- Top of the cage on a 20 g toy quadcopter. It keeps the rotors off ceilings and floors, and helps the craft roll over after a tumble.
- Datum: craft centre at floor level, z up.
- It stands in four sockets at radius 51.2 on the diagonals: bore 2.7 mm, open at both ends, z 22.6 to 25.
- Four propellers, 35 mm across, turn at (±20, ±20), hubs up to z 23.5. Most of their air comes in through this part.
- Height limit: z 75.
- A drop from 1 m, upside down, brings 0.2 J.
- Pushed in from above by hand, one foot after another. It must not shake loose.
- Added weight shortens the flight, so grams matter.
- Yearly need: 300,000.

Air and weight rule out a closed cap, so four ribs on a sphere of 54.3 mm radius carry the roll. They meet in a ring 21.4 mm across with a 16.6 mm hole, at z 64.6. The ring's edge is also a shallow resting place when the craft lands upside down, which I accept for the open top.

Each rib is 2.1 mm wide and 0.85 mm thick, with a spine 0.45 mm high underneath. PP is light and tough, and it stands the strain of the snap feet.

A foot is a shoulder on a 2.5 mm split peg. Its two prongs carry barbs that reach 0.3 mm beyond the bore and catch 0.2 mm below the socket. The slot widens to 1.4 mm at the tips, so they stay apart when both spring in. Flutes run up through the shoulder above the barbs, so that mould steel can reach their tops without slides.

CAD program (CadQuery, mm):

```python
"""Dome."""

import math
import cadquery as cq

PLAY = 0.1  # a side, between mouldings that clip together
BAND_Z = 22.6
SOCKET_AT = 51.2
SOCKET_R = 2.1
SOCKET_BORE_R = 1.35
SOCKET_TOP = 25
DOME_R, DOME_CENTRE, DOME_T = 54.3, 10.9, 0.85
RING_R, RING_HOLE_R, RING_BLEND = 10.7, 8.3, 0.6
RIB_W, SPINE_W, SPINE_H = 2.1, 0.9, 0.45
WEB_AT, WEB_TOP, WEB_ROUND, FOOT_R, FOOT_TOP = 49.4, 33, 0.6, 1.7, 27.3
PEG_Z, BARB, BARB_W, BARB_Z = 20.6, 0.3, 1.2, BAND_Z - 2 * PLAY
PEG_SLOT, PEG_SLOT_MOUTH = 1.1, 1.4  # the prongs taper, and their tips stay apart as the barbs spring in


def mirrored(profile):
    """A whole section from its right half, given as (half width, z) from the bottom up."""
    return profile + [(-w, z) for w, z in reversed(profile)]


def turned(profile):
    """A solid of revolution about z from (radius, z), bottom to top."""
    outline = [(0, profile[0][1]), *profile, (0, profile[-1][1])]
    return cq.Workplane("XZ").polyline(outline).close().revolve(360, (0, 0, 0), (0, 1, 0))


def bar(profile, start, end):
    """A bar along x with the given half section."""
    return cq.Workplane("YZ", origin=(start, 0, 0)).polyline(mirrored(profile)).close().extrude(end - start)


def slab(outline, half):
    """A side outline, extruded to both sides."""
    return cq.Workplane("XZ").polyline(outline).close().extrude(half, both=True)


def on_arms(part, radius=0):
    """A copy of the part on each of the four arms."""
    shape = part.val()
    return cq.Workplane("XY").polarArray(radius, -45, 360, 4).eachpoint(lambda loc: shape.moved(loc))


def on_sphere(radius, reach):
    return (reach, DOME_CENTRE + math.sqrt(radius**2 - reach**2))


def dome_solid(radius, web=None):
    """A cap of the dome's sphere on the plane of the feet; with web, its side is cut off at that radius."""
    reach = web - 0.3 if web else math.sqrt(radius**2 - (SOCKET_TOP - DOME_CENTRE) ** 2)
    profile = (
        cq.Workplane("XZ")
        .moveTo(*on_sphere(radius, 0))
        .threePointArc(on_sphere(radius, reach / 2), on_sphere(radius, reach))
    )
    if web:
        profile = profile.lineTo(web, SOCKET_TOP)
    return profile.lineTo(0, SOCKET_TOP).close().revolve(360, (0, 0, 0), (0, 1, 0))


def barb_flutes():
    """Room above the two barbs of a foot, through which the mould forms their tops."""
    catch, flat = BARB_Z, SOCKET_BORE_R - 0.17  # the flutes run up through the shoulder
    outline = [(BARB_W / 2, catch), (BARB_W / 2 + 0.15, FOOT_TOP + 1)]
    core = bar([(flat + 0.04, catch), (flat - 0.02, FOOT_TOP + 1)], -FOOT_R, FOOT_R)
    return slab(mirrored(outline), SOCKET_R).cut(core)


def peg_slot():
    """The gap between two prongs. Its round root lies blind in the shoulder."""
    return (
        cq.Workplane("YZ")
        .moveTo(-PEG_SLOT_MOUTH / 2, PEG_Z)
        .lineTo(PEG_SLOT_MOUTH / 2, PEG_Z)
        .lineTo(PEG_SLOT / 2, SOCKET_TOP)
        .threePointArc((0, SOCKET_TOP + PEG_SLOT / 2), (-PEG_SLOT / 2, SOCKET_TOP))
        .close()
        .extrude(SOCKET_BORE_R - PLAY, both=True)
    )


def foot():
    """A shoulder on a peg with two barbs."""
    peg, catch = SOCKET_BORE_R - PLAY, BARB_Z
    # each has the bore's own curve, so that its corners bend no further than its middle
    barbs = (
        turned([(peg - BARB - 0.15, PEG_Z), (SOCKET_BORE_R, catch - 0.2), (SOCKET_BORE_R, catch)])
        .translate((0, BARB, 0))
        .intersect(
            cq.Workplane("XY", origin=(0, 0, PEG_Z)).box(BARB_W, SOCKET_R, catch - PEG_Z, centered=(True, False, False))
        )
        .mirror("XZ", union=True)
    )
    return (
        turned([(FOOT_R, SOCKET_TOP), (FOOT_R - 0.05, FOOT_TOP)])
        .edges(">Z")
        .fillet(0.4)
        .union(turned([(peg - 0.12, PEG_Z), (peg - 0.05, PEG_Z + 0.4), (peg, SOCKET_TOP)]))
        .union(barbs)
        .cut(barb_flutes())
    )


def make_dome():
    top = DOME_CENTRE + DOME_R + 1

    def from_axis(edge):
        return math.hypot(edge.Center().x, edge.Center().y)

    rib_section = [(RIB_W / 2 + 0.12, SOCKET_TOP), (RIB_W / 2 + 0.03, WEB_TOP), (RIB_W / 2, top)]
    rib = bar(rib_section, -DOME_R, DOME_R)
    frame = (
        rib.rotate((0, 0, 0), (0, 0, 1), 45)
        .union(rib.rotate((0, 0, 0), (0, 0, 1), 135))
        .union(cq.Workplane("XY", origin=(0, 0, WEB_TOP + 1)).circle(RING_R).extrude(top - WEB_TOP - 1))
    )
    frame = (
        frame.edges()
        .filter(lambda e: e.BoundingBox().zlen > RING_R and from_axis(e) < RING_R + 1 and abs(e.Center().y) > 1)
        .fillet(RING_BLEND)
    )

    fade = on_sphere(DOME_R - DOME_T + 0.05, RING_HOLE_R + 0.1)
    full = on_sphere(DOME_R - DOME_T - SPINE_H - 0.1, RING_R)  # it runs out under the ring
    spine = (
        cq.Workplane("XZ", origin=(0, 0, DOME_CENTRE))
        .circle(DOME_R - DOME_T / 2)
        .circle(DOME_R - DOME_T - SPINE_H)
        .extrude(SPINE_W / 2, both=True)
        .intersect(
            slab([fade, full, (full[0], SOCKET_TOP), (WEB_AT, SOCKET_TOP), (WEB_AT, top), (fade[0], top)], SPINE_W)
        )
    )

    dome = dome_solid(DOME_R).cut(dome_solid(DOME_R - DOME_T, WEB_AT)).intersect(frame)
    dome = (
        dome.edges()
        .filter(lambda e: abs(from_axis(e) - WEB_AT) < 0.3 and SOCKET_TOP + 1 < e.Center().z < WEB_TOP - 2)
        .fillet(WEB_ROUND)
    )
    return (
        dome.cut(cq.Workplane("XY", origin=(0, 0, SOCKET_TOP)).circle(RING_HOLE_R).extrude(top - SOCKET_TOP))
        .union(on_arms(spine))
        .union(on_arms(foot(), SOCKET_AT))
        .cut(on_arms(peg_slot(), SOCKET_AT))
    )


result = make_dome()
```
